The left side wall of a travelling head ties its cross members together. Datum: front edge and top face of the saddle, the lowest member; sizes are (y back, z up).

- Saddle end, 9.5 mm thick: M5 screws at y 12, 41 and 70, z −4.8; a 4 mm pin at y 26.5. It stands 1.7 mm further out than the other members' ends.
- Guide shaft block: M4 at (10, 129) and (27, 129); a 4 mm pin between them.
- Lamp plate: M4 at (45, 246) and (70, 246).
- Back plate: M4 at (47, 290) and (47, 313).
- Motor plate: M4 at (14, 333) and (40, 333), heads flush for a cover. It holds the upper ends of the guide shafts.
- A 4 mm guard bar ends at (42, 223).
- The cover rests on top at z 381, with M4 screws at y 10 and 62.
- Carry up to 150 N: two lift drives, 24 mm to either side of the head's middle, can push with 150 N each at the same time, and the two side walls share this.
- At most 14 mm thick outward. 200 a year.

Load is small, 150 N at the peak; what counts is that the guide shafts stand square to the saddle. One milled plate of 6061-T6 gives all members a common inner face.

It is 12.7 mm thick, 82 mm deep and 396 mm tall. A rebate 1.7 mm deep takes the saddle's end, and its shoulder rests on the saddle's top, so height and squareness don't depend on screw clearance. Two 3.98 mm reamed holes take press-fitted pins, which place the saddle and the shaft block. The screws of the lamp plate and the back plate have plain clearance holes. The motor plate is centred by its countersinks, which must lie true to the shaft block's pin: 0.1 mm off, front to back, leans the guide shafts by 0.03°.

Rebate, pin holes and the guard bar's blind hole are all on the inner face, cut in one set-up. Only the motor plate's screws are countersunk, because the cover passes over them. The thickness also leaves over 4 mm of metal on each side of the M4 threads in the top edge.

CAD program (CadQuery, mm):

```python
"""Left upright.

x = 0 is the inner face, and the plate lies towards -x. y and z are those of the whole machine: the brief's datum, the saddle's front edge and top face, lies at y = 258, z = 50.03.
"""

import math
import cadquery as cq

THIN = 1.21
PLATE = 9.53
HEAVY = 12.7
PITCH = {2: 0.4, 3: 0.5, 4: 0.7, 5: 0.8, 6: 1.0, 10: 1.5}  # ISO metric coarse
CLEAR = {2: 2.4, 3: 3.4, 4: 4.5, 5: 5.5, 6: 6.6}
POINT = 118  # drill point
RAIL_Z = 27.5
SADDLE_Z = RAIL_Z + 13
SADDLE_TOP = SADDLE_Z + PLATE
GANTRY_Y = (258, 340)
UPRIGHT_Z = 35
HOUSING = 1.7
SADDLE_SCREW_Y = (270, 299, 328)
DOWEL_D, DOWEL_IN = 4, 5  # pins that place the saddle and the shaft block, and their depth in the upright
BLOCK_Z = (172, 186)
BLOCK_SCREW_Y = (268, 285)
LAMP_PLATE_Z = 296
LAMP_SCREW_Y = (303, 328)
BACK_PLATE_Y = 305
BACK_SCREW_Z = (340, 363)
MOTOR_PLATE_Z = 378
MOTOR_SCREW_Y = (272, 298)
GUARD, GUARD_D, GUARD_IN = (300, 273), 4, 4
COVER_TOP = 432
COVER_SCREW_Y = (268, 320)


def tan(angle):
    return math.tan(math.radians(angle))


def middle(pair):
    return sum(pair) / 2


def turned(*profile):
    """A solid of revolution about z through (radius, z), closed on the axis."""
    return cq.Workplane("XZ").polyline([(0, profile[0][1]), *profile]).close().revolve(360, (0, 0), (0, 1)).val()


def cut(body, tool, plane, points):
    """Takes tool, whose mouth lies at z = 0 and faces +z, out of body at each point of the workplane."""
    return body.copyWorkplane(plane).pushPoints(points).cutEach(lambda loc: tool.moved(loc), True)


def blind(d, depth):
    return turned((d / 2, 0), (d / 2, -depth), (0, -depth - d / 2 / tan(POINT / 2)))


def tapped(m, depth):
    """A blind thread, with its tap drill two pitches deeper."""
    r, floor = (m - PITCH[m]) / 2, depth + 2 * PITCH[m]
    return turned((m / 2, 0), (m / 2, -depth), (r, -depth), (r, -floor), (0, -floor - r / tan(POINT / 2)))


def reamed(d, depth):
    """A blind reamed hole that ends in its drill's point."""
    r = round(d - 0.2, 1) / 2
    return turned((d / 2, 0), (d / 2, -depth), (r, -depth), (0, -depth - r / tan(POINT / 2)))


SADDLE_DOWEL, BLOCK_DOWEL = (middle(SADDLE_SCREW_Y[:2]), SADDLE_Z + PLATE / 2), (middle(BLOCK_SCREW_Y), middle(BLOCK_Z))
DOWEL_SEAT = (DOWEL_D - 0.02, DOWEL_IN + 0.5)
UPRIGHT_TOP = COVER_TOP - THIN
UPRIGHT_SCREWS = [(y, middle(BLOCK_Z)) for y in BLOCK_SCREW_Y] + [(y, LAMP_PLATE_Z) for y in LAMP_SCREW_Y] + [(BACK_PLATE_Y, z) for z in BACK_SCREW_Z]

WIDTH = GANTRY_Y[1] - GANTRY_Y[0]
inner = cq.Workplane("YZ")
housing_floor = cq.Workplane("YZ", origin=(-HOUSING, 0, 0))
outer = cq.Workplane("ZY", origin=(-HEAVY, 0, 0))  # local x is z, local y is y
top = cq.Workplane("XY", origin=(0, 0, UPRIGHT_TOP))

housing = cq.Workplane("XY", origin=(-HOUSING, GANTRY_Y[0], UPRIGHT_Z)).box(
    HOUSING, WIDTH, SADDLE_TOP - UPRIGHT_Z, centered=False
)

part = (
    cq.Workplane("XY", origin=(-HEAVY, GANTRY_Y[0], UPRIGHT_Z))
    .box(HEAVY, WIDTH, UPRIGHT_TOP - UPRIGHT_Z, centered=False)
    .copyWorkplane(inner)
    .pushPoints(UPRIGHT_SCREWS)
    .hole(CLEAR[4])
    .copyWorkplane(inner)
    .pushPoints([(y, SADDLE_Z + PLATE / 2) for y in SADDLE_SCREW_Y])
    .hole(CLEAR[5])
    .cut(housing)
    .copyWorkplane(outer)
    .pushPoints([(MOTOR_PLATE_Z + PLATE / 2, y) for y in MOTOR_SCREW_Y])
    .cskHole(CLEAR[4], 2 * 1.12 * 4, 90)
)
part = cut(part, blind(GUARD_D + 0.1, GUARD_IN + 0.2), inner, [GUARD])
part = cut(part, reamed(*DOWEL_SEAT), housing_floor, [SADDLE_DOWEL])
part = cut(part, reamed(*DOWEL_SEAT), inner, [BLOCK_DOWEL])
part = cut(part, tapped(4, 9), top, [(-HEAVY / 2, y) for y in COVER_SCREW_Y])

result = part
```
